Between a robot's wrist and its turning tool mount, a reducer and its screws lie bare. Cover them. Distances run from the wrist's swing axis along the tool axis.

- The wrist's nose is 82 mm across from 51 to 87 mm, with a shoulder of 86 mm at 51.
- It has eight radial M3 threads at 81 mm, every 45°.
- The reducer, up to 74 mm across, fills the space from 87 to 110 mm. Its output turns.
- The tool mount, 101 mm across, turns from 110 mm on, and the cover must not touch it.
- As the wrist swings, the nose passes between forearm covers 106 mm apart.
- It gets knocks from workpieces and fixtures. Dry, indoors.
- Needed: 150 a year, plus spares.

This cover sits where workpieces hit first, so it is a thick ring rather than a shell. Sintered PA12 takes knocks, needs no tool at 150 a year, and is painted.

The bore is 82.4 mm, which slides over the 82 mm nose with 0.2 mm a side and clears the 74 mm reducer. The ring starts at the shoulder and ends at 109 mm, so 1 mm stays open to the turning mount.

Outside it grows from 94 mm to 100 mm. The front thus nearly meets the 101 mm mount, and 3 mm a side remains between the forearm covers. The wall is 5.8 mm at the rear and 8.8 mm in front, enough to sink eight countersunk M3 heads below the surface, where they catch nothing. A fine groove runs round it at 64 mm.

The part in build123d (millimetres):

```python
"""Wrist sleeve."""

import math
from collections import namedtuple
from functools import cache
from build123d import *

UP = (0, 0, 1)
AHEAD = (1, 0, 0)
LEAD_IN = 0.5  # chamfer of bores and spigots
PITCH = {3: 0.5, 4: 0.7, 5: 0.8, 6: 1, 8: 1.25, 10: 1.5}
CLEAR = {3: 3.4, 4: 4.5, 5: 5.5, 6: 6.6, 8: 9}


def facing(at, way):
    """A place at a point, with its z along way."""
    return Location(Plane(at, x_dir=UP if way[0] else AHEAD, z_dir=way))


def bolt_circle(place, pcd, count, start=0):
    return [place * Rot(0, 0, start + 360 * k / count) * Pos(pcd / 2, 0, 0) for k in range(count)]


def round_about(place, d, count, start=0):
    """Places on a cylinder of diameter d, looking outward."""
    return [at * Rot(0, 90, 0) for at in bolt_circle(place, d, count, start)]


def raised(places, by):
    return [at * Pos(0, 0, by) for at in places]


def outline(corners, plane=Plane.XY):
    """A face through corners (u, v) or (u, v, radius)."""
    wire = Wire.make_polygon([(c[0], c[1], 0) for c in corners])
    face = Face(wire)
    for u, v, radius in (c for c in corners if len(c) > 2):
        face = face.fillet_2d(radius, [min(face.vertices(), key=lambda p: math.hypot(p.X - u, p.Y - v))])
    return plane * face


def spun(corners, place=Location()):
    """A solid of revolution about z, through corners (r, z) or (r, z, radius)."""
    return place * Solid.revolve(outline(corners, Plane.XZ), 360, Axis.Z)


Holes = namedtuple("Holes", "kind d depth places above mouth", defaults=[0, 0])


def hole_profile(h):
    r = h.d / 2
    mouth = [(r + h.mouth, 0), (r, -h.mouth)] if h.mouth else [(r, h.above)]
    if h.kind == "tap":
        core = r - PITCH[h.d] / 2
        return [*mouth, (r, -h.depth), (core, -h.depth), (core, -h.depth - 3 * PITCH[h.d]), (0, -h.depth - 3 * PITCH[h.d])]
    if h.kind == "bore":
        return [(r + LEAD_IN, 0), (r, -LEAD_IN), (r, -h.depth), (0, -h.depth)]
    if h.kind == "sink":
        cone = 1.12 * round(h.d - 0.4) + 0.1
        return [(cone, h.above + 0.01), (cone, 0), (r, r - cone), (r, -h.depth), (0, -h.depth)]
    return [*mouth, (r, -h.depth), (0, -h.depth)]


def drill(*rows):
    """Cuts rows of holes from the part that is being built."""
    for h in rows:
        side = hole_profile(h)
        cutter = spun([(0, side[0][1]), *side])
        add([at * cutter for at in h.places], mode=Mode.SUBTRACT)


NOSE_D, SLEEVE_START, SLEEVE_END, SLEEVE_D = 82, 51, 109, (94, 100)
ALONG_X = facing((0, 0, 0), AHEAD)
SLEEVE_SCREWS = round_about(ALONG_X * Pos(0, 0, 81), NOSE_D, 8)
SLEEVE_SEATS = raised(SLEEVE_SCREWS, 7.4)


@cache
def make_wrist_sleeve():
    bore, (rear, front) = NOSE_D / 2 + 0.2, (d / 2 for d in SLEEVE_D)
    with BuildPart() as sleeve:
        revolve(outline([(bore, SLEEVE_START), (rear, SLEEVE_START, 2), (rear + 0.7, 64), (rear, 64.5), (rear + 0.8, 65), (front, SLEEVE_END), (bore, SLEEVE_END)], Plane.XZ), Axis.Z)
        drill(Holes("sink", CLEAR[3], 8, [ALONG_X.inverse() * at for at in SLEEVE_SEATS], 2))
    return sleeve.part


result = make_wrist_sleeve()
```
